A robot's shoulder drive sits in an oil-filled bore of its ductile-iron frame. This part closes the bore and carries the motor. 800 a year.

Datum: the joint face on the frame, z outward, in mm.
- Frame: bore 372 in a boss of 430; twelve M10 threads on a circle of 406, the first 15° from level
- Motor: 27 kg, lying level, 95 N m at peak; face at z 24, pilot 130, flange 180 square, four M12 on a circle of 200 at 45°; an O-ring of 141 × 3 in the motor's flange seals on the plain face
- The motor's shaft carries the reducer's input gear, which has no bearing of its own, so motor and frame bore must be coaxial
- Behind, the reducer turns within a radius of 134 and has screw heads on a circle of 342; both end at z −14
- M16 oil plugs at top and bottom, reached from outside
- Washed down; no oil may leak

The gear's alignment rules this part. It depends on two pilots, a 371.95 spigot in the frame and a 130 bore for the motor, so both are finish-turned in one holding.

Ductile iron expands with the frame. A sand casting gives the stepped disc with little to cut: a 15 mm rim, and a raised boss of 262 that carries the whole motor flange.

The motor's M12 threads must stay blind, or oil would creep up them. Their drill reaches z −3.4, and the plain web ends at −3. A pad on the inside therefore goes to −9, still 5 mm clear of the reducer.

The spigot is 10 long and stops 4 mm short of the screw heads. An O-ring groove of 378 to 388 lies in the joint face, inside the screw holes. Two M16 threads on a circle of 304 take the oil plugs, on spot faces.

CAD program (FreeCAD, mm):

```python
"""Motor flange."""

import math

import FreeCAD as App
import Part
from FreeCAD import Vector

STOCK = 3  # on the machined faces of castings
DRAFT = 2
LEAD_IN = 0.8
EDGE_BREAK = 0.5  # round a machined face whose rim a hand can meet
PLAY = 0.05  # a pilot or running shaft is so much under its hole
PITCH = {3: 0.5, 4: 0.7, 5: 0.8, 6: 1, 8: 1.25, 10: 1.5, 12: 1.75, 16: 2, 20: 2.5, 24: 3, 30: 1.5, 36: 2, 40: 1.5, 55: 2}
CLEAR = {3: 3.4, 4: 4.5, 5: 5.5, 6: 6.6, 8: 9, 10: 11, 12: 13.5, 16: 17.5, 20: 22, 24: 30}
HEAD = {3: (5.5, 2.5), 4: (7, 3), 5: (8.5, 4), 6: (10, 5), 8: (13, 6), 10: (16, 8), 12: (18, 10), 16: (24, 14), 20: (30, 17), 24: (36, 19)}  # ISO 4762: head, key
# Bolts are (count, pcd, d, start)
MOTOR_FLANGE_BOLTS = (12, 406, 10, 15)
MOTOR_FLANGE_D, MOTOR_FLANGE_RIM, MOTOR_FLANGE_BOSS, MOTOR_FLANGE_TOP = 430, 15, 262, 24
MOTOR_FLANGE_PILOT, MOTOR_FLANGE_GROOVE = 372, (378, 388, 3)  # groove: bore, outer, width
MOTOR_FLANGE_PAD = 9  # it stands into the oil room, and keeps the motor's threads blind
OIL_PLUGS = (2, 304, 16, 90)
MAIN_MOTOR_BOLTS, MAIN_MOTOR_PILOT = (4, 200, 12, 45), 130


def polar(radius, angle):
    return Vector(radius * math.cos(math.radians(angle)), radius * math.sin(math.radians(angle)), 0)


def spots(bolts):
    count, pcd, d, start = bolts
    return [polar(pcd / 2, start + 360 * k / count) for k in range(count)]


def revolved(profile):
    """Revolves a profile of (radius, level) about the Z axis."""
    points = [Vector(r, 0, z) for r, z in profile]
    face = Part.Face(Part.makePolygon(points + points[:1]))
    return face.revolve(Vector(0, 0, 0), Vector(0, 0, 1), 360)


def ring(inner, outer, start, end):
    return revolved([(inner / 2, start), (outer / 2, start), (outer / 2, end), (inner / 2, end)])


def seat(level, d, depth):
    """An H7 bore with a lead-in."""
    r = d / 2
    return revolved([(0, level), (r + LEAD_IN, level), (r, level - LEAD_IN), (r, level - depth), (0, level - depth)])


def spigot(level, d, height, outer, play=PLAY):
    """A pilot that stands down from a flange's face."""
    inner, r, end = (d - play) / 2, outer / 2, level - height
    return revolved([(inner, level), (r, level), (r, end), (inner - LEAD_IN, end), (inner, end + LEAD_IN)])


def broken_rim(out, level, d):
    """The edge break round a faced boss or flange; out is 1 for a face that looks up, -1 for down."""
    r, depth = d / 2, EDGE_BREAK
    return revolved([(r - 2 * depth, level + out * depth), (r + depth, level + out * depth), (r + depth, level - out * 2 * depth)])


def drafted(d, rise, taper=DRAFT):
    """The diameter of a boss so far over its foot."""
    return d - 2 * rise * math.tan(math.radians(taper))


def drilled(level, where, d, depth):
    return Part.makeCompound([Part.makeCylinder(d / 2, depth, Vector(p.x, p.y, level - depth)) for p in where])


def bolt_holes(level, bolts, depth):
    return drilled(level, spots(bolts), CLEAR[bolts[2]], depth)


def bolt_sinks(level, bolts, depth):
    return drilled(level, spots(bolts), HEAD[bolts[2]][0] + 1.5, depth)


def bolt_threads(level, bolts, depth):
    d = bolts[2]
    r, inner = d / 2, round(d - PITCH[d] + 0.01, 1) / 2
    end = level - depth
    pilot_end = end - 2.5 * PITCH[d]  # the drill goes deeper, ahead of the tap
    tool = revolved([(0, level), (r, level), (r, end), (inner, end), (inner, pilot_end), (0, pilot_end)])
    return Part.makeCompound([tool.translated(p) for p in spots(bolts)])


def circles(shape, radius, level):
    return [e for e in shape.Edges if isinstance(e.Curve, Part.Circle)
            and abs(e.Curve.Radius - radius) < 1e-3 and abs(e.Curve.Center.z - level) < 1e-3]


MOTOR_FLANGE_CUTS = {
    "spigot end": ring(330, MOTOR_FLANGE_PILOT + 12, -10 - STOCK, -10),
    "spigot": spigot(0, MOTOR_FLANGE_PILOT, 10, MOTOR_FLANGE_D + 6),
    "joint rim": broken_rim(-1, 0, drafted(MOTOR_FLANGE_D, STOCK)),
    "O-ring groove": ring(MOTOR_FLANGE_GROOVE[0], MOTOR_FLANGE_GROOVE[1], 0, MOTOR_FLANGE_GROOVE[2]),
    "motor face": ring(110, MOTOR_FLANGE_BOSS + 6, MOTOR_FLANGE_TOP, MOTOR_FLANGE_TOP + STOCK),
    "motor face rim": broken_rim(1, MOTOR_FLANGE_TOP, MOTOR_FLANGE_BOSS + 1),
    "motor pilot": seat(MOTOR_FLANGE_TOP, MAIN_MOTOR_PILOT, MOTOR_FLANGE_TOP + MOTOR_FLANGE_PAD + 0.5),
    "motor threads": bolt_threads(MOTOR_FLANGE_TOP, MAIN_MOTOR_BOLTS, 23),
    "screw holes": bolt_holes(MOTOR_FLANGE_RIM, MOTOR_FLANGE_BOLTS, MOTOR_FLANGE_RIM),
    "screw seats": bolt_sinks(MOTOR_FLANGE_RIM, MOTOR_FLANGE_BOLTS, 2),
    "plug seats": drilled(MOTOR_FLANGE_RIM, spots(OIL_PLUGS), 25, 2),
    "plug threads": bolt_threads(MOTOR_FLANGE_RIM - 2, OIL_PLUGS, 21),
}


def motor_flange_casting():
    rim, top, bore = MOTOR_FLANGE_D / 2, MOTOR_FLANGE_TOP + STOCK, MAIN_MOTOR_PILOT / 2 - STOCK
    flange = revolved([(bore - 1, -STOCK), (bore, -MOTOR_FLANGE_PAD), (120, -MOTOR_FLANGE_PAD), (128, -STOCK), (168, -STOCK), (172, -10 - STOCK), (MOTOR_FLANGE_PILOT / 2 + STOCK, -10 - STOCK),
                       (MOTOR_FLANGE_PILOT / 2 + STOCK + 1, -STOCK), (rim, -STOCK), (rim - 0.6, MOTOR_FLANGE_RIM), (MOTOR_FLANGE_BOSS / 2 + 2, MOTOR_FLANGE_RIM),
                       (MOTOR_FLANGE_BOSS / 2, top), (bore, top)])
    flange = flange.makeFillet(2, circles(flange, rim - 0.6, MOTOR_FLANGE_RIM))
    return flange.makeFillet(4, circles(flange, MOTOR_FLANGE_BOSS / 2 + 2, MOTOR_FLANGE_RIM))


flange = motor_flange_casting()
for tool in MOTOR_FLANGE_CUTS.values():
    flange = flange.cut(tool)

result = flange
Part.show(result)
```
